Please close the battery pack of our toy drone. The tray is finished; you design what goes on top. The pack holds a lithium pouch cell, is never opened again, gets dropped by children and must not feed a flame.

Heights are from the tray's rim, lengths from the plug end:
- tray: 25.8 x 82 mm outside, corner radius 2.8, wall 0.9;
- the drone's roof: 1.1 mm above the rim; the pack slides in under it, plug end first;
- cell: top 1.7 mm below the rim, and it needs that room to swell;
- a cross wall at 62.7 to 63.9 mm, top 1.9 mm below, parts the cell from the latch. Two 0.7 mm leads cross it at 11.4 mm from the centre line;
- sockets in the middle of both ends, up to 9.3 mm wide with their play;
- the drone's tail slopes, so each upper rear corner must stay inside a plane that takes off 6 mm across, 5.5 along and 6 down, counted from 0.9 mm above the rim. The tray is already cut back 1 mm behind it, down to a ledge 3.8 mm below the rim.

Quantity: 100,000 a year.

Since nobody opens the pack again, I cement the lid on and save the room that screws or clips would take from the cell. It's moulded in flame-retardant PC-ABS.

The plate is 0.9 mm thick, which leaves 0.2 mm under the drone's roof and takes nothing from the cell's 1.7 mm. A chamfer 1.4 mm long at the plug end leads the pack in.

A butt joint on a 0.9 mm rim would peel in a drop. So tongues 0.9 mm deep lap the inside of the tray's walls, 68.5 mm long on each side, and the cement works in shear. Short ones at the ends stand beside the sockets. All leave 0.05 mm for the cement.

A cross rib comes down to 0.1 mm above the tray's wall and shuts the cell off from the latch. It stops short at both sides, where the leads pass. At the rear the lid turns down over the two corners as sloping facets, about 1 mm thick, and closes what the tray leaves open.

The part in build123d (millimetres):

```python
"""Battery lid, built where it sits in the drone: the tray's rim lies at z = 17.9, the plug end at y = -22."""

from build123d import *

RIB = 0.9
DRAFT, CORE_DRAFT = 0.6, 1
PLUG_X = 4.5
PACK_X = 12.9
PACK_FRONT = -22
PACK_REAR = 60
PACK_FOOT = 4.3
PACK_TOP = 18.8
PACK_R = 2.5
PACK_WALL = 0.9
LID_Z, LID_LAP, BOND_LINE = PACK_TOP - PACK_WALL, 0.9, 0.05
FACET_X, FACET_Y, FACET_Z, FACET_WALL = 6, 5.5, 6, 1  # take off the pack's upper rear corners, in line with the tail
GRIPS = (53, 55, 57)
GRIP_W = 0.9
GRIP_H = 0.6
CELL_L = 54
CELL_T = 11
CELL_FRONT = -14.3
CELL_Z = PACK_FOOT + PACK_WALL
CELL_PAD_T = 1.5
CELL_PAD_SQUEEZE = 0.5
BULKHEAD_Y, BULKHEAD_TOP = CELL_FRONT + CELL_L + CELL_PAD_T - CELL_PAD_SQUEEZE, CELL_Z + CELL_T - 0.2


def level(z, down=False):
    return Plane((0, 0, z), x_dir=(1, 0, 0), z_dir=(0, 0, -1 if down else 1))


def block(x0, x1, y0, y1, root, tip, draft=0.0, corner=0.0):
    """A rib or pad that narrows by its draft from the height root to the height tip."""
    with BuildPart() as part:
        with BuildSketch(level(root, tip < root)):
            with Locations(((x0 + x1) / 2, (y0 + y1) / 2 * (-1 if tip < root else 1))):
                RectangleRounded(abs(x1 - x0), abs(y1 - y0), corner) if corner else Rectangle(abs(x1 - x0), abs(y1 - y0))
        extrude(amount=abs(tip - root), taper=draft)
    return part.part


def pair(shape):
    return [shape, shape.mirror(Plane.YZ)]


def pack_body(inset=0.0):
    with BuildPart() as part:
        add(block(inset - PACK_X, PACK_X - inset, PACK_FRONT + inset, PACK_REAR - inset, LID_Z, PACK_FOOT + inset, CORE_DRAFT if inset else DRAFT, PACK_R + 0.3 - inset))
        fillet(part.faces().sort_by(Axis.Z)[0].edges(), PACK_R - inset)
    return part.part


def pack_corners(inset=0.0):
    """What lies outside the two facets."""
    facet = Plane((PACK_X - FACET_X, PACK_REAR, PACK_TOP), z_dir=(1 / FACET_X, 1 / FACET_Y, 1 / FACET_Z))
    room = block(3, PACK_X + GRIP_H + 0.5, GRIPS[0] + GRIP_W / 2 + 0.15, PACK_REAR + 1, PACK_TOP - FACET_Z + 1.3, PACK_TOP + 1)
    return pair(split(room, facet.offset(-inset), mode=Mode.PRIVATE))


inner = PACK_X - PACK_WALL - BOND_LINE
with BuildPart() as part:
    add(block(-PACK_X, PACK_X, PACK_FRONT, PACK_REAR, LID_Z, PACK_TOP, DRAFT, PACK_R + 0.3))
    add([pack_body() & corner for corner in pack_corners(FACET_WALL)])
    add(pack_corners(), mode=Mode.SUBTRACT)
    with BuildSketch(Plane.YZ):  # lead-in
        Polygon((PACK_FRONT, PACK_TOP - 0.35), (PACK_FRONT + 1.4, PACK_TOP), (PACK_FRONT, PACK_TOP), align=None)
    extrude(amount=PACK_X, both=True, mode=Mode.SUBTRACT)
    # Tongues locate it and lap the tray's walls, so that the cement works in shear; a rib shuts the cell's room off from the latch's
    add(pair(block(inner - RIB, inner, PACK_FRONT + 7, PACK_REAR - FACET_Y - 1, LID_Z, LID_Z - LID_LAP)))
    for y in (PACK_FRONT + PACK_WALL + BOND_LINE, PACK_REAR - PACK_WALL - RIB - BOND_LINE):
        add(pair(block(PLUG_X + 0.4, PACK_X - FACET_X, y, y + RIB, LID_Z, LID_Z - LID_LAP)))
    add(block(1.3 - inner, inner - 1.3, BULKHEAD_Y + 0.1, BULKHEAD_Y + 0.1 + RIB, LID_Z, BULKHEAD_TOP + 0.1))

result = part.part
```
